- The upright of a column that carries a patient hoist. Datum: its foot, on the column's axis.
- A flange is welded on at 0 and a head plate at 2,330 mm. The head carries a boom with 1,350 N hanging 910 mm ahead of the axis.
- Three shelves with hoist gear, 236 mm wide and 12 thick, have their undersides at 382, 1,470 and 2,003 mm. They go in from behind as one unit and are screwed from both sides, 12 and 66 mm behind the axis.
- A 57 kg counterweight runs on a 460 mm rail centred at 1,742 mm, on a face 105 mm ahead of the axis. Its wire runs over the boom and carries the gate's legs, 560 N, 681 mm ahead of the axis and 340 mm to the left. The wire's first sheave, 27 mm wide and 17 mm left of the axis, dips 26 mm below the head plate's underside, through the front wall.
- A hinged gate's brackets load the left flank through a 20 mm doubler, welded on from 342 to 1,172 mm.
- Covers 300 mm square and 2 mm thick go round it all.
- Switches, pointers and cables pass through the flanks.
- An electrical panel stands on six M5 standoffs on the front wall's inside, from 82 to 1,282 mm. A console's bracket is held on the right flank by two M8 weld nuts, at 802 and 842 mm.
- 60 a year.

The hoist gear must go in from behind as one unit, so a closed tube is out. The spine is a channel open to the rear, folded from 5 mm S235: 247 mm across, which makes 237 inside, and 190 mm deep. It leaves 24.5 mm to the covers on each side. Their standoffs are 25 mm long, so the covers' sides are sprung out by some 0.5 mm, which 2 mm sheet allows by hand.

At 236 mm inside, the shelves would have no play between the flanks, and a coat of some 0.08 mm on each flank takes 0.16 mm more. So the channel is folded 1 mm wider than the shelves. Folding is true to some 0.5 mm, so at worst 237 − 0.5 − 0.16 − 236 = 0.34 mm of play is left; the shelves' screws then draw the flanks on to them.

Bending is mild. The patient's load acts 860 mm from the section's centroid and the legs' 631 mm, so the stress at the foot, at the full section's rear edges, is (1,350 × 860 + 560 × 631) / 91,600 mm³ = 17 MPa. An open channel twists easily, though, and the shelves are screwed to both flanks to tie them together.

All openings are laser-cut in the flat sheet before folding: the pointer slots, a window for the key switch, a notch for the wire's sheave, 24 mm cable holes and the screw holes. The front wall stays flat, with its outer face 110 mm ahead of the axis, and takes the counterweight's rail on its inside. Flange, head, doubler with the gate's brackets, the counterweight's three stops and the weld nuts are welded on, then the whole is powder-coated.

CAD program (build123d, mm):

```python
"""Spine. X points ahead along the boom and Y to the left; z counts from the floor, so the foot, the brief's datum, lies at z = 118."""

import math
from build123d import *

X, Y, Z = Vector(1, 0, 0), Vector(0, 1, 0), Vector(0, 0, 1)
SIDES = (-1, 1)
HIGH = (Align.CENTER, Align.CENTER, Align.MAX)
CLEARANCE = {3: 3.4, 4: 4.5, 5: 5.5, 6: 6.6, 8: 9, 10: 11, 12: 13.5, 16: 17.5}
WELD_NUT_HOLE = 10.5
TUBE = 60
FRAME_BOTTOM = 26
FRAME_TOP = FRAME_BOTTOM + TUBE
GREY_SCREW_X = 30
GREY_SCREW_ZS = ((232, 640, 1040), (1140, 1433, 2050))
PAD_T = 20
FLANGE_T = 12
FLANGE_TOP = FRAME_TOP + PAD_T + FLANGE_T
SPINE_T, SPINE_X, SPINE_LEG, SPINE_Y, SPINE_TOP, HEAD_T = 5, 110, 190, 123.5, 2448, 12  # 237 inside, so that the 236 wide shelves slide in
WEB = SPINE_X - SPINE_T
LOOM_HOLE = 24
SCALE_ZS = (1185, 1530)
TRAVEL_ZS = (1660, 1800)
KEY_AT = (-17, 1140)
SOCKET_AT = (-62, 670)
KEY_BLOCK = (30, 40, 45)  # the contacts of a 22 mm switch
BOOM_T = 5
BOOM_HALF = 102
BOOM_Z = SPINE_TOP + HEAD_T
WIRE_SHEAVE_R = 60
SHEAVE_SPACER = 10
WIRE_AXLE_HIGH = 20
SHEAVE_GAP = 2 * SHEAVE_SPACER + 10
SHELF_T = 12
SHELF_ZS = (500, 1588, 2121)
SHELF_SCREW_XS = (-66, -12)
UNLOAD_X = -45
WEIGHT_SIZE = (220, 50)
WEIGHT_Z = 1810
WIRE_Y = BOOM_HALF - BOOM_T - WIRE_AXLE_HIGH - WIRE_SHEAVE_R
WEIGHT_TRAVEL = (-102, 242)
WEIGHT_RAIL_L = 460
BUFFER_L = 40
PANEL_SCREWS = [(s * 88, z) for s in SIDES for z in (220, 1110, 1385)]
GUIDE_HIGH = 30
GUIDE_PITCH = 60
TRAY_BRACKET = (-30, 940)


def at(origin=(0, 0, 0), z=Z, x=None):
    """A place whose Z, and X if given, point these ways."""
    z = Vector(z).normalized()
    x = Vector(x) if x is not None else Y if abs(z.X) > 0.9 else X
    return Location(Plane(Vector(origin), x_dir=x - z * x.dot(z), z_dir=z))


def point(frame, *p):
    return (frame * Pos(*p)).position


def way(frame, v):
    return point(frame, *v) - frame.position


def outline(*corners):
    """A face through corners (x, y) or (x, y, radius)."""
    points, edges, ends = [Vector(c[0], c[1]) for c in corners], [], []
    for k, corner in enumerate(corners):
        p, r = points[k], corner[2] if len(corner) > 2 else 0
        a, b = (points[k - 1] - p).normalized(), (points[(k + 1) % len(points)] - p).normalized()
        half = math.radians(a.get_angle(b) / 2)
        ends.append((p + a * (r / math.tan(half)), p + b * (r / math.tan(half))))
        if r:
            edges.append(Edge.make_three_point_arc(ends[k][0], p + (a + b).normalized() * (r / math.sin(half) - r), ends[k][1]))
    edges += [Edge.make_line(ends[k - 1][1], ends[k][0]) for k in range(len(ends)) if (ends[k - 1][1] - ends[k][0]).length > 1e-6]
    face = Face(Wire(edges))
    return face if face.normal_at().Z > 0 else -face


def oblong(x0, x1, y0, y1, r=0):
    return outline((x0, y0, r), (x1, y0, r), (x1, y1, r), (x0, y1, r))


def folded(t, *path):
    """The section of a sheet of thickness t whose middle runs through (x, y) and (x, y, radius)."""
    points, sides = [Vector(c[0], c[1]) for c in path], ([], [])
    runs = [(b - a).normalized() for a, b in zip(points, points[1:])]
    for k, corner in enumerate(path):
        a, b = runs[max(k - 1, 0)], runs[min(k, len(runs) - 1)]
        across = Z.cross(a + b) / (1 + a.dot(b))
        for side, s in zip(sides, SIDES):
            p = points[k] + across * (s * t / 2)
            side.append((p.X, p.Y, corner[2] - s * math.copysign(t / 2, a.cross(b).Z) if len(corner) > 2 else 0))
    return outline(*sides[0], *sides[1][::-1])


def channel(t, half, leg, r):
    """A U whose back lies on y = 0, by its outside sizes and its inside radius."""
    return folded(t, (t / 2 - half, leg), (t / 2 - half, t / 2, r + t / 2), (half - t / 2, t / 2, r + t / 2), (half - t / 2, leg))


def prism(face, z0, z1, mode=Mode.ADD, frame=Location()):
    extrude(face.moved(frame * Pos(0, 0, z0)), amount=z1 - z0, dir=way(frame, Z), mode=mode)


def drill(d, spots, side=Z, depth=None):
    """Holes from the face that looks toward 'side'; without a depth they go right through."""
    with Locations(*[at(p, side) for p in spots]):
        Cylinder(d / 2, depth or 6000, align=HIGH if depth else Align.CENTER, mode=Mode.SUBTRACT)


def slot(w, a, b, z0=-100, z1=100, frame=Location()):
    a, b = Vector(*a), Vector(*b)
    along = (b - a).normalized() * (w / 2)
    side = Z.cross(along)
    edges = [Edge.make_line(a - side, b - side), Edge.make_three_point_arc(b - side, b + along, b + side), Edge.make_line(b + side, a + side), Edge.make_three_point_arc(a + side, a - along, a - side)]
    prism(Face(Wire(edges)), z0, z1, Mode.SUBTRACT, frame)


ACROSS_Y = at(z=-Y, x=X)  # a sketch in (x, z), extruded along -y


def guide_holes(length):
    count = int((length - 20) // GUIDE_PITCH)
    return [(k - count / 2) * GUIDE_PITCH for k in range(count + 1)]


WEIGHT_X = WEB - GUIDE_HIGH - WEIGHT_SIZE[1] / 2
WIRE_TOP = (WEIGHT_X + WIRE_SHEAVE_R, BOOM_Z + BOOM_T + WIRE_AXLE_HIGH)
WIRE_SLOT = oblong(-WIRE_SHEAVE_R - 6, WIRE_SHEAVE_R + 6, -SHEAVE_GAP / 2, SHEAVE_GAP / 2, 4)  # the counterweight's wire sheave, which stands on the boom, dips through the front wall's top edge here
WEIGHT_RAIL_Z = WEIGHT_Z + (sum(WEIGHT_TRAVEL) - BUFFER_L) / 2
TRAY_BOLT_ZS = [TRAY_BRACKET[1] + s * 20 for s in SIDES]
GATE_LOOM_X, GATE_LOOM_Z, CONSOLE_LOOM_AT = -35, 645, (-60, 860)
LOOM_EXITS = [(GATE_LOOM_X, 1, GATE_LOOM_Z), (CONSOLE_LOOM_AT[0], -1, CONSOLE_LOOM_AT[1] - 3)]


def pointer_slots():
    """For the pointers of the springs' preload and of the unloading travel."""
    for low, high in (SCALE_ZS, TRAVEL_ZS):
        slot(10, (UNLOAD_X, low - 5), (UNLOAD_X, high), 0, 200, ACROSS_Y)


with BuildPart() as spine:
    prism(channel(SPINE_T, SPINE_Y, SPINE_LEG, 8), FLANGE_TOP, SPINE_TOP, frame=Pos(SPINE_X, 0) * Rot(0, 0, 90))
    drill(CLEARANCE[8], [(x, 0, z + SHELF_T / 2) for x in SHELF_SCREW_XS for z in SHELF_ZS], Y)
    drill(5, [(GREY_SCREW_X, 0, z) for zs in GREY_SCREW_ZS for z in zs], Y)
    drill(5, [(0, y, z) for y, z in PANEL_SCREWS] + [(0, 0, WEIGHT_RAIL_Z + z) for z in guide_holes(WEIGHT_RAIL_L)], X)
    prism(WIRE_SLOT, 0, 200, Mode.SUBTRACT, at((0, WIRE_Y, WIRE_TOP[1]), X, Z))
    for x, s, z in LOOM_EXITS:
        drill(LOOM_HOLE, [(x, s * SPINE_Y, z)], Y * s, SPINE_T)
    drill(WELD_NUT_HOLE, [(TRAY_BRACKET[0] + s * 15, -SPINE_Y, z) for s, z in zip(SIDES, TRAY_BOLT_ZS)], -Y, SPINE_T)
    prism(oblong(*[s * (size / 2 + 3) for size in KEY_BLOCK[:2] for s in SIDES], 4), 0, 200, Mode.SUBTRACT, Pos(KEY_AT[0], 0, KEY_AT[1]) * ACROSS_Y)
    drill(16, [(SOCKET_AT[0], -SPINE_Y, SOCKET_AT[1])], -Y, SPINE_T)
    pointer_slots()

result = spine.part
```
